A geared shaft in a robot's wrist is to be assembled with its bearings on the bench and then pushed into a casting as one unit. Design the sleeve that holds it. Start measuring at its inner end.

- Two ball bearings, 15 x 32 x 9, at 0 to 9 mm and 45 to 54. The shaft between them is 18 mm thick.
- One sleeve is held in an iron casting by a 50 mm bore, from 0 to 22 only. On its free part sit a lip seal for a 50 mm track, at 32 to 40, and a ball bearing, 50 x 72 x 12, at 42 to 54, on which one leg of the wrist's head swings.
- The other is held over its full length in a 50 mm bore in light alloy. Both must be the same piece.
- In each casting an M8 set screw bears on the sleeve's outside, at 9 mm in the iron and at 39 in the light alloy.
- Gear forces up to about 1.5 kN. The head is carried mainly elsewhere.
- Oil inside. 3,000 a year.

Because the sleeve is housing, seal track and bearing seat at once, roundness between inside and outside matters most. It is turned from C45 bar, the seal's track is induction-hardened to 56 HRC so that the lip wears no groove in it, and then the outside and both bearing seats are ground.

The outside has two sizes. The first 42 mm are 50.025, a press fit in either casting when cool, and a ground track for the seal. On 50 mm, light alloy grows about 0.0005 mm per degree more than steel, so there the 0.025 of interference is gone once the wrist is some 50 degrees warmer, and the set screw has to keep the sleeve in place. The last 12 mm are 50.006, which is right for the inner ring of the large bearing. Since the smaller size is at the free end, that bearing slides on from there.

Inside, each end is bored to 32 mm for 9 mm. Between them the bore narrows to 28, so the outer rings have shoulders 2 mm high, 36 mm apart, and the shaft still has 5 mm of air round it. The wall is 9 mm at the bearings and 11 between, which keeps the free end stiff under the swinging leg.

The part in build123d (millimetres):

```python
"""Bearing cartridge."""

import math
from functools import cache
from typing import NamedTuple
from build123d import *

X, Y, Z = Vector(1, 0, 0), Vector(0, 1, 0), Vector(0, 0, 1)
ORIGIN = (0, 0, 0)
CUT = Mode.SUBTRACT
LEAD_IN = 0.5
SNUG = 0.006


def at(origin, way=Z, key=None):
    """A place whose z points that way; key is where its x (a keyway, a tooth, a plug) points."""
    return Plane(origin, x_dir=key or (Y if abs(way.X) > 0.9 else X - way * way.X), z_dir=way).location


def polar(radius, degrees, centre=(0, 0)):
    return centre[0] + radius * math.cos(math.radians(degrees)), centre[1] + radius * math.sin(math.radians(degrees))


WRIST_KEY = (5, 5, 16, 3)
SPLINE_ANGLE = 25
SPLINE_PLAY = 0.08
BACKLASH = 0.12
B6002 = (15, 32, 9)
B61910 = (50, 72, 12)


class Shaft(NamedTuple):
    steps: list  # diameter and length of each, from z = 0
    keys: list  # z of each key's middle
    bore: float = 0
    key: tuple = WRIST_KEY
    splines: tuple = (None, None)  # on the first and the last step
    cones: list = []  # that lead a seal's lip onto its track: the step, its near or far end (0 or 1), depth and length

    @property
    def length(self):
        return sum(length for _, length in self.steps)

    def diameter(self, z):
        return next(d for k, (d, _) in enumerate(self.steps) if z <= sum(length for _, length in self.steps[:k + 1]))

    def splined_ends(self):
        """Each spline, and the z of its free end."""
        ends = (0, self.steps[0][1], 1), (self.length, self.length - self.steps[-1][1], -1)
        return [(spline, end, shoulder - s * spline.run_out, shoulder) for spline, (end, shoulder, s) in zip(self.splines, ends) if spline]


CROSS_SHAFT = Shaft([(15 + SNUG, 32), (18, 36), (15 + SNUG, 30)], [11, 87])
CARTRIDGE = (50, 38, 92)


def outline(corners):
    """A sketch through corners (x, y) or (x, y, radius)."""
    points, turns = [Vector(*corner[:2]) for corner in corners], []
    for k, (here, corner) in enumerate(zip(points, corners)):
        back, ahead = (points[k - 1] - here).normalized(), (points[(k + 1) % len(points)] - here).normalized()
        radius, half = sum(corner[2:]), math.radians(back.get_angle(ahead)) / 2
        reach, rise = radius / math.tan(half), radius / math.sin(half) - radius
        turns.append([here + back * reach, here + (back + ahead).normalized() * rise, here + ahead * reach] if radius else [here])
    edges = []
    for turn, following in zip(turns, turns[1:] + turns[:1]):
        edges += [Edge.make_three_point_arc(*turn)] if len(turn) > 1 else []
        edges.append(Edge.make_line(turn[-1], following[0]))
    sketch = Face(Wire(edges))
    return sketch if sketch.normal_at().Z > 0 else -sketch


def side(y):
    return Plane.XZ.offset(-y)


def slab(sketch, way, start, end, mode=Mode.ADD, rounds=(0, 0), draft=0):
    """Extrudes a sketch in (y, z), (x, z) or (x, y) along X, Y or Z, with a radius round either end."""
    plane = Plane.YZ.offset(start) if way == X else side(start) if way == Y else Plane.XY.offset(start)
    with BuildPart() as block:
        extrude(plane * sketch, end - start, dir=way, taper=draft)
        for k, radius in zip((0, -1), rounds):
            if radius:
                fillet(block.faces().sort_by(Axis(ORIGIN, way))[k].edges(), radius)
    add(block.part, mode=mode)


def turned(corners, place=Pos(), mode=Mode.ADD):
    """Revolves corners (r, z) about the z of that place."""
    add(place * Solid.revolve(Plane.XZ * outline(corners), 360, Axis.Z), mode=mode)


def sleeve(bore, d, start, end):
    return [(bore / 2, start), (d / 2, start), (d / 2, end), (bore / 2, end)]


def flank(module, teeth, radius, backlash, angle=20):
    """Half the angle that an involute tooth spans at that radius."""
    pitch = module * teeth / 2
    roll = [math.acos(min(1, pitch * math.cos(math.radians(angle)) / r)) for r in (pitch, radius)]
    return math.degrees((math.pi * module / 2 - backlash) / 2 / pitch + math.tan(roll[0]) - roll[0] - math.tan(roll[1]) + roll[1])


def tooth_flanks(module, teeth, backlash, angle, heights):
    radii = [module * (teeth / 2 + h) for h in heights]
    return [[polar(r, k * 360 / teeth + s * flank(module, teeth, r, backlash, angle)) for r in radii[::-s]] for k in range(teeth) for s in (-1, 1)]


@cache
def toothed(module, teeth, backlash=BACKLASH, angle=20, heights=(-1.25, 0, 1)):
    flanks = tooth_flanks(module, teeth, backlash, angle, heights)
    edges = [e for a, b in zip(flanks, flanks[1:] + flanks[:1]) for e in (Edge.make_three_point_arc(*a), Edge.make_line(a[-1], b[0]))]
    return Face(Wire(edges))


def hob_splines(shaft):
    for spline, end, neck, shoulder in shaft.splined_ends():
        turned(sleeve(spline.neck, spline.d + 1, neck, shoulder), mode=CUT)
        teeth = toothed(spline.module, spline.teeth, SPLINE_PLAY, SPLINE_ANGLE, (-1.25, 0, 1.05))
        slab(Face(Wire.make_circle(spline.d), [teeth.outer_wire()]), Z, *sorted((end, neck)), CUT)


def key_outline(key):
    with BuildSketch() as sketch:
        SlotOverall(key[2], key[0])
    return sketch.face()


def key_seat(d, z, key):
    return at((round(d) / 2 - key[3], 0, z), X, Z)


def key_seats(shaft, place=Pos()):
    return [place * key_seat(shaft.diameter(z), z, shaft.key) for z in shaft.keys]


def shaft_profile(shaft):
    """The outside of a stepped shaft, with a lead-in at both ends; a spline's is as deep as its teeth."""
    corners, z = [], 0
    for d, length in shaft.steps:
        corners += [(d / 2, z), (d / 2, z + length)]
        z += length
    near, far = ((spline.d - spline.neck) / 2 if spline else LEAD_IN for spline in shaft.splines)
    lead_ins = {0: (near, near), len(corners) - 1: (far, far)} | {2 * step + end: sizes for step, end, *sizes in shaft.cones}
    for k, (depth, length) in sorted(lead_ins.items(), reverse=True):
        (r, z), sense = corners[k], (-1) ** k
        corners[k:k + 1] = [(r - depth, z), (r, z + sense * length)][::sense]
    return corners


def bore_profile(steps, start=0):
    """A stepped bore, (diameter, length) from start, with a lead-in at both ends."""
    corners, z = [], start
    for d, length in steps:
        corners += [(d / 2, z), (d / 2, z + length)]
        z += length
    first, last = corners[0][0], corners[-1][0]
    return [(first + LEAD_IN, start), (first, start + LEAD_IN), *corners[1:-1], (last, z - LEAD_IN), (last + LEAD_IN, z)]


def mill_keyways(shaft):
    extrude([place * key_outline(shaft.key) for place in key_seats(shaft)], shaft.key[1], mode=CUT)


CARTRIDGE_OUTSIDE = Shaft([(CARTRIDGE[0] + 0.025, CARTRIDGE[2] - CARTRIDGE[1] - B61910[2]), (CARTRIDGE[0] + SNUG, B61910[2])], [], 28)
CARTRIDGE_BORE = [B6002[1:], (CARTRIDGE_OUTSIDE.bore, CROSS_SHAFT.steps[1][1]), B6002[1:]]
shaft = CARTRIDGE_OUTSIDE
bore = CARTRIDGE_BORE

inside = bore_profile(bore or [(shaft.bore, shaft.length)]) if shaft.bore else [(0, 0), (0, shaft.length)]
with BuildPart() as piece:
    turned(shaft_profile(shaft) + inside[::-1])
    hob_splines(shaft)
    if shaft.keys:
        mill_keyways(shaft)

result = piece.part
```
